A prosthetic ankle has a compression spring that works in one direction only. Its lower end needs a seat.

The seat stands on a lug, 17 mm wide, through which a rod slides in a bush 12 mm outside. The lug's upper edges are rounded to 3 mm, so only the middle 11 mm of its width is flat. Lengthwise it ends 9 mm from the rod's axis on one side, and runs on past the spring on the other. Measured up from the lug, the rod is 10 mm thick as far as 17 mm, where a shoulder reduces it to an M8 thread. A nut far above holds the spring's top. The spring has a 12.5 mm bore and is 25 mm outside.

When the rod is drawn down by up to 14 mm, the seat stays on the lug and carries up to 4.5 kN. When the rod rises, its shoulder has to pick the seat up, so that the spring keeps its 130 N of preload and lifts off as a unit. The spring must stay centred throughout. It works in dry rooms, and five are needed yearly.

Two different loads meet in this part. The large one, 4.5 kN, goes through a flange into the lug. Spread over the spring's end, 12.5 to 25 mm across, it is about 12 MPa. The flange is 25 mm across like the spring, and 3 mm thick, so it juts out 7 mm past the lug's flat on each side. About 1.35 kN presses on each overhang, on average 3 mm out from the flat's edge. That is 4 N m on a section 20 mm long and 3 mm thick, or about 130 MPa in bending. Underneath, some 120 mm² of flat round the bush takes the load at under 40 MPa. 7075-T6 yields near 500 MPa, so it is ample and light.

The small load is the 130 N of preload, which hangs on the rod's shoulder when the rod rises. For this the seat has a sleeve, 20 mm high overall, with a 3 mm lip at its top. The lip's 8.2 mm hole passes the thread but not the 10 mm stem. Below it the bore is 10.1 mm, so the stem slides freely, and its shoulder meets the lip at 17 mm.

The sleeve is 12.2 mm outside and centres the spring with 0.15 mm of play all round. The part is turned, drilled and parted off, then faced and counterbored in a second chucking.

The model, in FreeCAD:

```python
"""Spring seat. It stands on the lug, until the rod's shoulder lifts it by its lip. Z runs up along the rod, and the lug's top lies at Z = 64."""

import FreeCAD as App
import Part
from FreeCAD import Vector

ROD_BUSH = (10, 12, 12)
LEAD_IN = 0.3
SPRING, SPRING_SET = (12.5, 25, 75), 0.4  # bore, outside and free length; 320 N/mm, so 130 N of preload
LUG_TOP = 64
SEAT_FLANGE = 3
SEAT_LENGTH = 20
SEAT_LIP = 3
NUT_FLANGE = 4
SPIGOT = 12.2
ROD_THREAD = 8
SPRING_FOOT = LUG_TOP + SEAT_FLANGE
SPRING_TOP = SPRING_FOOT + SPRING[2] - SPRING_SET


def hole(diameter, z0, z1):
    return Part.makeCylinder(diameter / 2, z1 - z0, Vector(0, 0, z0))


def spin(section):
    """Revolves a section of (diameter, height) points about Z."""
    points = [Vector(d / 2, 0, z) for d, z in section]
    face = Part.Face(Part.makePolygon(points + points[:1]))
    return face.revolve(Vector(0, 0, 0), Vector(0, 0, 1), 360)


def end(diameter, z, way):
    """A shaft's chamfered end; way is -1 at its lower end and 1 at its upper."""
    return [(diameter, z - way * LEAD_IN), (diameter - 2 * LEAD_IN, z)][::way]


ROD_SHOULDER, ROD_TOP = LUG_TOP + SEAT_LENGTH - SEAT_LIP, SPRING_TOP + NUT_FLANGE
SPRING_SEAT = [(0, LUG_TOP), (SPRING[1], LUG_TOP), (SPRING[1], SPRING_FOOT), (SPIGOT, SPRING_FOOT), *end(SPIGOT, LUG_TOP + SEAT_LENGTH, 1), (0, LUG_TOP + SEAT_LENGTH)]
SEAT_BORES = (ROD_THREAD + 0.2, ROD_BUSH[0] + 0.1)

cup = spin(SPRING_SEAT)
cup = cup.cut(hole(SEAT_BORES[0], LUG_TOP, ROD_TOP))
cup = cup.cut(hole(SEAT_BORES[1], LUG_TOP, ROD_SHOULDER))

result = cup.removeSplitter()
Part.show(result)
```
